Two M23 sockets of a servo motor, one for power and one for signals, need a housing on top of the motor that faces them rearward and keeps coolant out to IP67. Measured from the centre of the box's lower rim, the base below is 42 × 92 with R3 corners, and has a flat gasket and four M4 threads 27 × 77 apart, each in a 7 mm boss on which the rim must stand; the motor's end cover reaches 24 mm rearward, and there is room up to 57 mm above. Each socket has a 26 mm square flange, four M2.5 screws on a 19.8 square and a 19.8 mm body that reaches 12 mm inward, leads rise from below and must bend to it, and 1,500 boxes are needed a year.

A hollow box with thick spots at its screws suits sand casting in A356 at this volume. Walls are 4 mm at the rim, with 1° of draft outside and 2° inside so that pattern and core release.

It is 40 high, which gives the leads room to turn toward sockets centred 20 above the rim. The sockets stand 36 apart, so 10 mm stays free between their flanges.

A pad 6 mm thick is cast on the rear wall. With the wall it makes about 10 mm of metal, so the M2.5 threads, 6 deep, stay blind and cannot leak. It also puts the socket seats at 27, just behind the end cover.

Each corner has a boss for a long M4 screw, whose head sits in a counterbore 6.5 deep. The rim under each boss lands on the base's boss, which sets the gasket's squeeze. Rim, pad and counterbores are machined and left bare, for sealing and for earth.

The model, in FreeCAD:

```python
"""Connector box."""

from math import radians, sqrt, tan

import FreeCAD as App
import Part
from FreeCAD import Vector

PITCH = {2.5: 0.45, 3: 0.5, 4: 0.7, 5: 0.8, 6: 1.0, 8: 1.25}
TAP_DRILL = {2.5: 2.05, 3: 2.5, 4: 3.3, 5: 4.2, 6: 5.0, 8: 6.8}
CLEARANCE = {3: 3.4, 4: 4.5, 5: 5.5, 6: 6.6, 8: 9.0}
COUNTERBORE = {4: 8.0, 6: 11.0, 8: 14.0}
TAP_RUNOUT = 3  # pitches of plain hole under a blind thread
DRAFT = 1.0  # degrees, on the outside of castings
CORE_DRAFT = 2.0  # degrees, in their pockets
BOX_X, BOX_L, BOX_W, BOX_H, BOX_R, BOX_EDGE_R = 337, 42, 92, 40, 3, 2
BOX_WALL, BOX_BOSS_R = 4, 6
BOX_SCREW = 4
BOX_SCREW_PITCH = (27, 77)
BOX_SCREW_SEAT = 33.5
PAD_W, PAD_H, PAD_T, PAD_LAP = 95, 35, 6, BOX_R + 1  # the sockets' plate stands out beside the box; it is cast on
SOCKET_Y, SOCKET_UP, SOCKET_HOLE, SOCKET_TAIL = 18, 20, 20, 12  # M23 flange receptacles
SOCKET_PITCH = 19.8
SOCKET_SCREW = 2.5
SOCKET_THREAD = 6
SOCKET_X = BOX_X + BOX_L / 2 + PAD_T


def corners_of(pitch):
    return [(i * pitch[0] / 2, j * pitch[1] / 2) for i, j in ((1, 1), (-1, 1), (-1, -1), (1, -1))]


SOCKET_HOLES = corners_of((SOCKET_PITCH, SOCKET_PITCH))


def rounded_outline(corners, z=0, inset=0):
    """A wire from square corners (x, y, radius), counterclockwise, moved in by inset."""
    arcs = []
    for i, (x, y, radius) in enumerate(corners):
        before, after = corners[i - 1], corners[(i + 1) % len(corners)]
        point = Vector(x, y, z)
        u = (Vector(before[0], before[1], z) - point).normalize()
        v = (Vector(after[0], after[1], z) - point).normalize()
        turn = 1 if v.cross(u).z > 0 else -1  # -1 at an inside corner
        point = point + (u + v) * (inset * turn)
        r = radius - inset * turn
        middle = point + (u + v) * (r * (1 - 1 / sqrt(2)))
        arcs.append((point + u * r, middle, point + v * r))
    edges = []
    for i, (start, middle, end) in enumerate(arcs):
        edges.append(Part.Arc(start, middle, end).toShape())
        edges.append(Part.LineSegment(end, arcs[(i + 1) % len(arcs)][0]).toShape())
    return Part.Wire(edges)


def drafted(corners, height, angle):
    """A solid on the XY plane that narrows upwards."""
    top = rounded_outline(corners, height, height * tan(radians(angle)))
    return Part.makeLoft([rounded_outline(corners), top], True, True)


def edges_at(shape, z):
    return [e for e in shape.Edges if abs(e.CenterOfMass.z - z) < 0.1]


def sunk(place, down, diameter, depth):
    """A hole from a place, along down."""
    return Part.makeCylinder(diameter / 2, depth, place, down)


def tapped(place, down, size, depth):
    """A blind tapped hole from a place, along down."""
    return [
        sunk(place, down, size, depth),
        sunk(place, down, TAP_DRILL[size], depth + TAP_RUNOUT * PITCH[size]),
    ]


def box_room_corners():
    """The inside of the box in plan, with a screw boss in each corner."""
    wall_x, wall_y = BOX_L / 2 - BOX_WALL, BOX_W / 2 - BOX_WALL
    boss_x, boss_y = (pitch / 2 - BOX_BOSS_R for pitch in BOX_SCREW_PITCH)
    corner = [(wall_x, boss_y, 3), (boss_x, boss_y, BOX_BOSS_R), (boss_x, wall_y, 3)]
    half = corner + [(-x, y, r) for x, y, r in corner[::-1]]
    return half + [(-x, -y, r) for x, y, r in half]


def box_room():
    room = drafted(box_room_corners(), BOX_H - BOX_WALL, CORE_DRAFT)
    return room.makeFillet(1.5, edges_at(room, BOX_H - BOX_WALL))


def box_outside():
    """The box with its socket pad."""
    sections = []
    for z in (0, PAD_H):
        inset = z * tan(radians(DRAFT))
        x0, x1 = BOX_L / 2 - PAD_LAP + inset, BOX_L / 2 + PAD_T
        y = PAD_W / 2 - inset
        sections.append(Part.makePolygon([
            Vector(x0, -y, z), Vector(x1, -y, z), Vector(x1, y, z), Vector(x0, y, z), Vector(x0, -y, z),
        ]))
    pad = Part.makeLoft(sections, True, True)

    box = drafted([(x, y, BOX_R) for x, y in corners_of((BOX_L, BOX_W))], BOX_H, DRAFT)
    box = box.makeFillet(BOX_EDGE_R, edges_at(box, BOX_H))
    box = box.fuse(pad).removeSplitter()
    ledge = edges_at(box, PAD_H)
    return box.makeFillet(
        1.5, [e for e in ledge if e.CenterOfMass.x < BOX_L / 2 and abs(e.CenterOfMass.y) < BOX_W / 2]
    )


def socket_seats():
    """The seats of the two sockets on the box."""
    return [Vector(SOCKET_X - BOX_X, side * SOCKET_Y, SOCKET_UP) for side in (1, -1)]


outside, room = box_outside(), box_room()
box = outside.cut(room)

holes = []
down = Vector(0, 0, -1)
for x, y in corners_of(BOX_SCREW_PITCH):
    place = Vector(x, y, BOX_H)
    holes.append(sunk(place, down, COUNTERBORE[BOX_SCREW], BOX_H - BOX_SCREW_SEAT))
    holes.append(sunk(place, down, CLEARANCE[BOX_SCREW], BOX_H))

inwards = Vector(-1, 0, 0)
for seat in socket_seats():
    holes.append(sunk(seat, inwards, SOCKET_HOLE, SOCKET_TAIL))
    for y, z in SOCKET_HOLES:
        holes += tapped(seat + Vector(0, y, z), inwards, SOCKET_SCREW, SOCKET_THREAD)

result = box.cut(holes).removeSplitter()
Part.show(result)
```
